- Screws onto the outlet under a spray drone's tank and leads the liquid into a pipe elbow.
- Datum: end of the tank's neck, z = 0, upward into the tank.
- Neck thread: trapezoidal, 40 mm outside, pitch 4, 2 mm deep, two turns from z 3.5. A flange 43 mm across starts at z 13.5.
- A seal ring, 35.6 mm outside and 28 mm inside, lies on the neck's end and is squeezed to 2 mm. The strainer's rim, 28.5 mm across and 2 mm thick, lies on the neck's end inside the ring and stops the cap there.
- Elbow: G1/4 stud, 7 mm long, pointing up on the axis, with a swivel, so that the cap turns while the pipe stays; an O-ring seals under its 16 mm hexagon.
- Opened by hand, with wet gloves, to clean a strainer.
- Pesticides, fertiliser, light suction.
- 2,000 a year.

Polypropylene stands up to the chemicals and moulds cheaply. The part is moulded with a plain bore; the neck thread is then cut on the lathe, because a 2 mm deep thread would be damaged if stripped off a core, and an unscrewing tool is too much for 2,000 a year. The G1/4 port is tapped.

The skirt reaches 13 mm up the neck, 0.5 mm short of its flange, so the cap tightens on the seal and the strainer's rim, and not on the tank. The thread has 0.45 mm of radial play and ends in a relief 4.5 mm long beside the seal, where the tool runs out.

The floor is only 3.5 mm thick, but the stud needs 7 mm. A 20 mm boss below makes the port 8 mm deep, and its face covers the elbow's hexagon, 18.5 mm over the corners.

The cap is 46 mm across, with sixteen low ribs for wet gloves.

The model, in CadQuery:

```python
"""Outlet cap."""

import math
import cadquery as cq

FINE_DRAFT = 0.6
LEAD_IN = 0.5
NECK_PITCH, NECK_DEPTH, NECK_PLAY, NECK_CREST, NECK_FLANK = 4, 2, 0.45, 1.2, 15  # the neck's trapezoidal thread
CAP_RELIEF = 4.5
SEAL_T = 2.5
SEAL_SQUEEZE = 0.5
OUTLET_D = 40
OUTLET_THREAD_Z = -312
OUTLET_END = -315.5
OUTLET_CAP_D, OUTLET_CAP_H, OUTLET_CAP_FLOOR = 46, 23, 3.5
PORT_D = 13.16
PORT_DRILL = 11.8
PORT_L = 8
OUTLET_SEAT = OUTLET_END - SEAL_T + SEAL_SQUEEZE - PORT_L


def tan(degrees):
    return math.tan(math.radians(degrees))


def turned(profile):
    """Revolves a profile of (diameter, height) about the z axis."""
    return cq.Workplane("XZ").polyline([(d / 2, h) for d, h in profile]).close().revolve(360, (0, 0, 0), (0, 1, 0))


def cylinder(d, z0, z1):
    return cq.Workplane("XY", origin=(0, 0, z0)).circle(d / 2).extrude(z1 - z0)


def thread_turn(root_d, crest_d, pitch, crest_w, flank, z):
    """A turn of a coarse trapezoidal thread round z, starting on the +x side."""
    root, crest, narrow = root_d / 2, crest_d / 2, crest_w / 2
    wide = narrow + abs(crest - root) * tan(flank)
    helix = cq.Wire.makeHelix(pitch, pitch, root + 0.5, cq.Vector(0, 0, z))
    return (
        cq.Workplane("XZ")
        .polyline([(root, z - wide), (crest, z - narrow), (crest, z + narrow), (root, z + wide)])
        .close()
        .sweep(helix, isFrenet=True)
    )


def grip_rib(d, height, width, z0, z1):
    """A finger rib on the +x side of a cap; it narrows from z0 to z1."""
    inset = abs(z1 - z0) * tan(FINE_DRAFT)
    x0, x1 = d / 2 - 1.4, d / 2 + height
    return (
        cq.Workplane("XY", origin=((x0 + x1) / 2, 0, z0))
        .rect(x1 - x0, width)
        .workplane(offset=z1 - z0)
        .rect(x1 - x0 - 2 * inset, width - 2 * inset)
        .loft(ruled=True)
    )


def cap_bore(d):
    return d - 2 * (NECK_DEPTH - NECK_PLAY)


def cap_thread(cap, d, rim, seal, thread_z):
    """Cuts a cap's thread from its rim to a relief next to the seal; a turn of the neck's begins at thread_z."""
    relief = seal + CAP_RELIEF
    bore = cap_bore(d)
    cap = cap.cut(cylinder(bore, seal, rim))
    cap = cap.cut(turned([(0, rim - LEAD_IN), (bore, rim - LEAD_IN), (bore + 2 * LEAD_IN + 2, rim + 1), (0, rim + 1)]))
    cap = cap.cut(cylinder(d + 2 * NECK_PLAY + 0.2, seal, relief))

    reach = cylinder(2 * d, relief - 1, rim + 1)
    for n in range(math.floor((relief - 2 - thread_z) / NECK_PITCH), math.ceil((rim + 2 - thread_z) / NECK_PITCH)):
        turn = thread_turn(d - 2 * NECK_DEPTH - 0.6, d + 2 * NECK_PLAY, NECK_PITCH, NECK_CREST + NECK_PLAY / 2,
                           NECK_FLANK, thread_z + n * NECK_PITCH)
        cap = cap.cut(turn.intersect(reach))
    return cap


def outlet_cap_moulding():
    """Origin on the face of its port."""
    under = PORT_L - OUTLET_CAP_FLOOR
    cap = turned([(PORT_DRILL - 0.5, 0), (20, 0), (20.4, under), (OUTLET_CAP_D - 3, under), (OUTLET_CAP_D - 0.6, under + 2), (OUTLET_CAP_D, OUTLET_CAP_H),
                  (cap_bore(OUTLET_D) - 0.1, OUTLET_CAP_H), (cap_bore(OUTLET_D) - 0.4, PORT_L), (PORT_DRILL - 0.3, PORT_L)])
    rib = grip_rib(OUTLET_CAP_D, 0.6, 2.4, OUTLET_CAP_H, under + 2)
    for k in range(16):
        cap = cap.union(rib.rotate((0, 0, 0), (0, 0, 1), k * 360 / 16))
    return cap


cap = outlet_cap_moulding()
cap = cap_thread(cap, OUTLET_D, OUTLET_CAP_H, OUTLET_END - OUTLET_SEAT, OUTLET_THREAD_Z - OUTLET_SEAT)
result = cap.cut(cylinder(PORT_D, 0, PORT_L))
```
